Ten 1 mm signal pins at 7 to 12 V, evenly spaced on a 4.5 mm radius with the first 18 degrees from the top, need a holder in a motor's M23 encoder socket, which looks the same from outside as the power socket beside it: a power plug offered here by mistake, whose body fills the middle and the rim, must be stopped before it touches a pin. From the hood's floor outward, the barrel's bore is 18 mm up to a lip at 13.2 mm with a 17 mm opening, the pins' collars bear at 10.2 mm and their tips end at 20.2 mm, a retainer closes the back below 2.2 mm, and the hood has three pockets 2.3 mm deep between radii 7.6 and 9 mm, 120 degrees wide at the top and 40 at 130 and 230 degrees from it. The yearly need is 10,000, at about 100 °C and with up to 2 N m from a turning plug.

At 12 V the pins need no walls between them, so the room round them is one open ring and the shape serves coding instead.

A post 4.6 mm across stands in the middle and three keys, 1.6 mm wide, on the inside of the shroud. All reach 9.4 mm beyond the disc, 2.4 mm past the pin tips, so a plug without matching recesses stops there first. The keys sit at 0, 108 and 216 degrees. Those uneven gaps admit the right plug at one angle only. The post is hollow, with a 2.6 mm bore, to keep its wall near 1 mm like the shroud's.

The disc is 3 mm thick, with 1.15 mm holes that let the pins float and find their sockets. Behind it a 17.8 mm sleeve stops on the barrel's lip, and three dogs, 1.2 mm thick and 4.2 mm long, reach 2 mm into the hood's pockets and take the 2 N m there at about 34 MPa. Glass-filled, flame-retardant polyamide bears that warm.

The model, in build123d:

```python
"""Encoder insert. The power plug stops on its post and keys, ahead of the pins.
Its z runs outward from the hood's floor, and its x points up."""

import math
from build123d import *

DRAFT = 1  # degrees; this moulding takes 0.6 of it
GAP = 0.2  # clearance between faces that stay as cast or moulded
NOSE_X = -23.3
SEAT_X = -13.3
DOGS, DOG_L = ((0, 120), (130, 40), (230, 40)), 2  # middle from the top, and span: the insert's three dogs in the hood, 35 MPa under 2 N m
THREAD_X = -25
THREAD_END_X = -31.3
MOUTH_X = -36.3
INSERT_D = 18
INSERT_X = -26.5
INSERT_T, INSERT_WALL, RETAINER_T = 3, 1.2, 2
SHROUD_D, SHROUD_BORE, SHROUD_H = 16.8, 14.8, 9.4  # keys and post, as high as the shroud, meet a wrong plug 2.4 before the pins do
FLOAT = 0.15
SIGNAL_PIN = (1, 2, 1.5)
PHASE_ANGLES = (180, 240, 300)
EARTH_ANGLE = 0
POWER_PITCH = 60
FENCE_T, FENCE_AT, CELL_R = 0.8, 2.4, 0.6  # walls between the power insert's chambers
SIGNAL_AT, SIGNAL_COUNT = 4.5, 10  # the encoder's contacts
KEY_ANGLES, KEY_W, KEY_AT, SPIKE_D, SPIKE_BORE = (0, 108, 216), 1.6, 6.1, 4.6, 2.6  # three keys and a middle post code the encoder's insert


def polar(radius, degrees):
    return radius * math.cos(math.radians(degrees)), radius * math.sin(math.radians(degrees))


def sector(inner, outer, start, span):
    """Part of a ring."""
    with BuildSketch(mode=Mode.PRIVATE) as ring:
        Circle(outer)
        Circle(inner, mode=Mode.SUBTRACT)
        add(outline((0, 0), *[polar(2 * outer, start + span * k / 4) for k in range(5)]), mode=Mode.INTERSECT)
    return ring.sketch


def outline(*points):
    """A polygon where its points lie, whichever way round they run."""
    area = sum(a[0] * b[1] - a[1] * b[0] for a, b in zip(points, points[1:] + points[:1]))
    with BuildSketch(mode=Mode.PRIVATE) as sketch:
        Polygon(*(points if area > 0 else points[::-1]), align=None)
    return sketch.sketch


def turned(profile, axis=Axis.X):
    """The solid of a closed profile of (place along the axis, diameter)."""
    with BuildPart(mode=Mode.PRIVATE) as solid:
        with BuildSketch(Plane.XY if axis == Axis.X else Plane.XZ):
            add(outline(*[(at, d / 2) if axis == Axis.X else (d / 2, at) for at, d in profile]))
        revolve(axis=axis)
    return solid.part


def filled(profile):
    """An open profile, closed along the axis."""
    return [(profile[0][0], 0), *profile, (profile[-1][0], 0)]


def dogs(inner, outer, over=0):
    """The insert's dogs, or their room, wider by so many degrees a side."""
    with BuildSketch(mode=Mode.PRIVATE) as plan:
        for middle, span in DOGS:
            add(sector(inner, outer, middle - span / 2 - over, span + 2 * over))
    return plan.sketch


BARREL_L, THREAD_FROM, THREAD_TO, INSERT_Z, NOSE_Z = (SEAT_X - x for x in (MOUTH_X, THREAD_X, THREAD_END_X, INSERT_X, NOSE_X))
SLEEVE_D, SLEEVE_END_D = INSERT_D - GAP, INSERT_D - GAP - 0.25
SLEEVE_BORE, SLEEVE_Z = SLEEVE_END_D - 2 * INSERT_WALL, GAP + RETAINER_T
DISC_FROM = INSERT_Z - INSERT_T
SIGNAL_WAYS = [polar(SIGNAL_AT, 360 * (k + 0.5) / SIGNAL_COUNT)[::-1] for k in range(SIGNAL_COUNT)]
ENCODER_PATTERN = [(way, SIGNAL_PIN) for way in SIGNAL_WAYS]


def contact_holes(pattern, which):
    """For the pins (0) or the crimp barrels (2)."""
    with BuildSketch(mode=Mode.PRIVATE) as holes:
        for (side, up), diameters in pattern:
            with Locations((up, side)):
                Circle((diameters[which] + FLOAT) / 2)
    return holes.sketch


def chambers(d, fenced, inset=0):
    """The room round the contacts. Fenced: a chamber for each phase and for earth, and one for all low-voltage contacts."""
    with BuildSketch(mode=Mode.PRIVATE) as plan:
        if not fenced:
            Circle(d / 2 - inset)
        else:
            rim, starts = (d + FENCE_T) / 2, [90 - a - POWER_PITCH / 2 for a in (*PHASE_ANGLES, EARTH_ANGLE)]
            rooms = [sector(FENCE_AT, rim, start, POWER_PITCH) for start in starts]
            rooms.append(Circle(rim, mode=Mode.PRIVATE) - sector(FENCE_AT, 2 * rim, starts[-1], len(starts) * POWER_PITCH))
            for room in rooms:
                add(Face(room.face().outer_wire().offset_2d(-FENCE_T / 2 - CELL_R).offset_2d(CELL_R - inset)))
    return plan.sketch


def contact_insert(pattern, fenced=False):
    """A disc for the contacts in one unbroken sleeve, with chambers before and behind it; three dogs lock it in the hood."""
    with BuildPart(mode=Mode.PRIVATE) as insert:
        add(turned(filled([(SLEEVE_Z, SLEEVE_END_D), (INSERT_Z, SLEEVE_D), (INSERT_Z, SHROUD_D), (INSERT_Z + SHROUD_H, SHROUD_D - 0.2)]), Axis.Z))
        for z, d, deep in ((INSERT_Z + SHROUD_H, SHROUD_BORE, -SHROUD_H), (SLEEVE_Z, SLEEVE_BORE, DISC_FROM - SLEEVE_Z)):
            with BuildSketch(Plane.XY.offset(z)):
                add(chambers(d, fenced))
            extrude(amount=deep, taper=0.6 * DRAFT, mode=Mode.SUBTRACT)
        with BuildSketch(Plane.XY.offset(SLEEVE_Z)):
            add(dogs(SLEEVE_BORE / 2, SLEEVE_END_D / 2, -0.7))
        extrude(amount=-SLEEVE_Z - DOG_L, taper=0.6 * DRAFT)
        extrude(contact_holes(pattern, 0), amount=INSERT_Z, mode=Mode.SUBTRACT)
    return insert.part


with BuildPart() as insert:
    add(contact_insert(ENCODER_PATTERN))
    with BuildSketch(Plane.XY.offset(INSERT_Z)):
        Circle(SPIKE_D / 2)
        with Locations(*[Location(polar(KEY_AT, a), a) for a in KEY_ANGLES]):
            RectangleRounded(SHROUD_D / 2 - KEY_AT - 0.4, KEY_W, 0.3, align=(Align.MIN, Align.CENTER))
    extrude(amount=SHROUD_H, taper=0.6 * DRAFT)
    with BuildSketch(Plane.XY.offset(INSERT_Z + SHROUD_H)):
        Circle(SPIKE_BORE / 2)
    extrude(amount=-SHROUD_H, taper=0.6 * DRAFT, mode=Mode.SUBTRACT)

result = insert.part
```
